- Insulates a 400 V terminal stem where it passes through the steel cover of an oil tank, on the oil side. It also stops the stem turning.
- Datum: the cover's underside, measured down.
- A soft ring, 28 bore, 48 outside and 2 thick, lies against the cover.
- The outer insulator's spigot, nominally Ø26 and up to 26.8, comes through and ends at 12.
- The M12 stem carries a brass collar, 20 square with 2 mm corners and 12 high, under a soft 2 mm washer. The nuts above the cover pull it up. The collar's top settles at 26.
- Metal washers of Ø24 start at 38 and must not touch this part.
- Spanner torque on the stem: 15 Nm.
- Hot mineral oil. 2,000 are needed a year.

Glazed porcelain insulates in hot oil and doesn't creep under the stem's steady pull. It is pressed along its axis, so every recess opens up or down, and then fired.

Firing can leave it 3 % small, and the clearances allow for that. The upper socket is Ø28 and 12 deep: at worst 27.2, it still passes a 26.8 spigot. The lower pocket is 21.5 square: at worst 20.9, it still takes the 20 mm collar. At 15 Nm each of the collar's four corners pushes on the pocket wall with about 520 N.

The body is Ø48, matching the soft ring, and 32 high. That leaves 10 mm of wall round the socket and 10 between socket and pocket, which helps it dry and fire evenly.

It ends 34 below the cover, 4 short of the metal washers.

CAD program (CadQuery, mm):

```python
"""LV inner porcelain. Pressed, with a socket for the spigot above and a square pocket for the stem's collar below.
z = 0 is its lower end, 34 below the cover's underside, and z points up."""

import cadquery as cq

STEM_COLLAR_R = 2
KEY_POCKET_W = 21.5
KEY_POCKET_DEPTH = 10
LV_HOLE = 28  # the socket's bore, as wide as the cover's hole (EN 50386, 1 kV 250 A)
LV_D = 48
LV_INNER_H = 32
LV_SOCKET_DEPTH = 12
PORCELAIN_BORE = 14


def square_block(width, height):
    return cq.Workplane("XY").rect(width, width).extrude(height).edges("|Z").fillet(STEM_COLLAR_R)


floor = LV_INNER_H - LV_SOCKET_DEPTH
porcelain = (
    cq.Workplane("XY")
    .circle(LV_D / 2)
    .extrude(LV_INNER_H)
    .faces("<Z").edges().fillet(5)
    .faces(">Z").edges().fillet(1.5)
)

# socket
porcelain = porcelain.faces(">Z").workplane(origin=(0, 0, 0)).hole(LV_HOLE, LV_SOCKET_DEPTH)
porcelain = porcelain.faces(cq.selectors.NearestToPointSelector((0, 0, floor))).edges().fillet(1)
porcelain = porcelain.faces(">Z").edges(cq.selectors.RadiusNthSelector(0)).fillet(0.5)

# bore and key pocket
porcelain = porcelain.faces(">Z").workplane(origin=(0, 0, 0)).hole(PORCELAIN_BORE)
porcelain = porcelain.cut(square_block(KEY_POCKET_W, KEY_POCKET_DEPTH))

result = porcelain
```
